- Deck of a small outdoor rover: stiffens the body's rim, carries a payload and a stop button, and leaves the bay open to the hand.
- Datum: body centre, on top of the walls; x forward, y left.
- Body 320 x 200. M3 threads in the walls at y ±96, x 0, ±40, ±90, ±138, and at x ±156, y ±27, ±81.
- Corner posts, 14 square, have M4 button heads on top that must stay reachable.
- Payload: flat plate, x 26.5 to 152.5, 180 wide, with M3 screws at x 32.5 and 89.5, y ±82.5. They are undone often. 2 kg, bumps five times.
- Stop button at (-141, 46): M12 bush, 15 mm hexagon nut.
- Battery to lift out: x -85 to 21, y 20 to 52.
- Needed: 40 a year.

A flat frame does all of this, so it is laser cut from 2.28 mm 5052-H32 sheet with no bends. The payload screws stand 9.6 mm inside the walls. In a bump each takes 25 N, which on a strip about 20 mm wide gives 14 MPa, far below yield.

The opening is 272 x 144, set 4 mm forward. That leaves 28 mm rails at the sides and rear, the rear one wide enough for the button's nut, and 20 mm in front. The battery lifts straight out.

Square notches at the corners leave the post screws open. The four payload holes are 4.2 mm, for steel clinch nuts, because a thread in the sheet has only four and a half turns and would wear. Ten more M3 threads round the opening are cut in the sheet itself. Two 6 mm holes stand in the rear rail.

The part in build123d (millimetres):

```python
"""Top frame."""

from build123d import *

CORNERS = [(1, 1), (1, -1), (-1, -1), (-1, 1)]  # front left, front right, rear right, rear left
M3 = 3
M3_CLEAR = 3.4
BUSH_D = 12
BUSH_PLAY = 0.2
BODY_L = 320
BODY_W = 200
SHEET = 2.28
WALL_T, POST = 7.94, 14  # the walls keep the faces of 5/16 inch flat bar
SIDE_L, END_L = BODY_L - 2 * POST, BODY_W - 2 * POST
SIDE_Y, END_X = (BODY_W - WALL_T) / 2, (BODY_L - WALL_T) / 2  # middle planes of the walls
RIB_X = 90
SIDE_SCREW_X, SPARE_X, END_SCREW_Y, SPARE_Y = (-138, -40, 40, 138), (-RIB_X, 0, RIB_X), (-81, 81), (-27, 27)
OPENING_L, OPENING_W, OPENING_X, FRAME_R = 272, 144, 4, 1
LID_PITCH, LID_Y = 57, 82.5
LID_HOLES = [(OPENING_X + (i - 2.5) * LID_PITCH, s * LID_Y) for i in range(6) for s in (1, -1)]
LID_HOLES += [(OPENING_X + 2.5 * LID_PITCH, s * LID_Y / 2) for s in (1, -1)]
PAYLOAD_HOLES = LID_HOLES[6:10]
CLINCH_HOLE = 4.2
MAST_D, MAST_HOLES = 6, [(-146, 67), (-146, -67)]
BUTTON_AT = (-141, 46)
FRAME_SCREWS = [(x, s * SIDE_Y) for s in (1, -1) for x in SIDE_SCREW_X] + [(s * END_X, y) for s in (1, -1) for y in END_SCREW_Y]
SPARE_HOLES = [(x, s * SIDE_Y) for s in (1, -1) for x in SPARE_X] + [(s * END_X, y) for s in (1, -1) for y in SPARE_Y]

with BuildPart() as frame:
    with BuildSketch() as plan:
        Rectangle(BODY_L, END_L)
        Rectangle(SIDE_L, BODY_W)
        with Locations((OPENING_X, 0)):
            Rectangle(OPENING_L, OPENING_W, mode=Mode.SUBTRACT)
        fillet(plan.vertices(), FRAME_R)
        with Locations(*[(sx * (BODY_L - POST) / 2, sy * (BODY_W - POST) / 2) for sx, sy in CORNERS]):
            RectangleRounded(POST, POST, FRAME_R, mode=Mode.SUBTRACT)
    extrude(amount=SHEET)
    with Locations(*FRAME_SCREWS, *SPARE_HOLES):
        Hole(M3_CLEAR / 2)
    with Locations(*LID_HOLES):
        Hole(M3 / 2)
    with Locations(*PAYLOAD_HOLES):
        Hole(CLINCH_HOLE / 2)
    with Locations(*MAST_HOLES):
        Hole(MAST_D / 2)
    with Locations(BUTTON_AT):
        Hole((BUSH_D + BUSH_PLAY) / 2)

result = frame.part
```
